Two slit jaws grip a dial gauge by its stem, and this hand knob closes them.

What it works with:
- An M5 x 25 hexagon screw, 8 mm across flats with a head 3.5 mm high, which the knob must carry and turn.
- A steel washer, 10 mm outside and 1 mm thick, lying on the near jaw.
- The jaws, together 18 mm thick. The screw threads into the far one and should reach 16 to 18 mm past the washer.

What it must do:
- Pass 1 N m from finger and thumb, and about 1 kN of clamping force.
- Keep fingers clear of the jaw's side.
- Survive oil, coolant and frequent use, 4,000 pieces a year.

The screw's reach fixes where its head sits. With the head's underside 6.5 mm above the knob's foot, 18.5 mm of screw stands out, or 17.5 mm past the washer, so it fills the far jaw without poking through.

Bakelite is moulded over the screw. The hexagon takes the torque, so no pin or glue is needed, and 3.5 mm of material covers the head. The clamping force passes through the bakelite below the head. It presses hardest right under the hexagon, which has 36 mm² round the shank against the washer's 56 mm²: 1 kN there is 28 MPa in compression, which bakelite bears well.

The grip is 26.5 mm across, so 1 N m takes 38 N from finger and thumb. Sixty ribs, 0.7 mm deep, stop oily fingers from slipping. A 12 mm boss lifts the grip 4 mm off the washer and keeps fingers off the jaw.

The outer face is dished round a central button, which thins the moulding there. The ribs have half a degree of draft and run out towards the face, so they draw from the mould.

The part in CadQuery (millimetres):

```python
"""Clamp knob."""

import math

import cadquery as cq

DRAFT = 1
CLAMP_D = 26.5
RIBS = 60
RIB_H = 0.7
CLAMP_RIM = (23.5, 21.5)
CLAMP_BUTTON = 16
CLAMP_BOSS = 12
CLAMP_Z = (4, 14)
CLAMP_SCREW = 5
CLAMP_SCREW_L = 25
CLAMP_SCREW_Z = 6.5


def turned(points):
    """An outline of (radius, z), revolved about Z."""
    return cq.Workplane("XZ").polyline(points).close().revolve(360, (0, 0, 0), (0, 1, 0))


def make_clamp_screw():
    head = cq.Workplane("XY").polygon(6, 8 / math.cos(math.pi / 6)).extrude(3.5)
    shank = cq.Workplane("XY").circle(CLAMP_SCREW / 2).extrude(-CLAMP_SCREW_L)
    return head.union(shank)


back, face = CLAMP_Z
r, (rim, dish) = CLAMP_D / 2, (d / 2 for d in CLAMP_RIM)
ribs = []
for k in range(2 * RIBS):
    radius, angle = r - RIB_H * (k % 2), math.pi * k / RIBS
    ribs.append((radius * math.cos(angle), radius * math.sin(angle)))

knob = (
    cq.Workplane("XY", origin=(0, 0, back))
    .polyline(ribs)
    .close()
    .extrude(face - back - 1.5, taper=DRAFT / 2)
    .union(turned([(0, 0), (CLAMP_BOSS / 2, 0), (CLAMP_BOSS / 2 + 0.5, back), (rim + 0.5, back), (rim + 0.5, face - 1.5), (rim, face), (dish, face),
                   (CLAMP_BUTTON / 2 + 0.8, face - 2.5), (CLAMP_BUTTON / 2, face - 2.5), (CLAMP_BUTTON / 2 - 0.2, face - 0.5), (0, face - 0.5)]))
    .cut(make_clamp_screw().translate((0, 0, CLAMP_SCREW_Z)))
)

result = knob
```
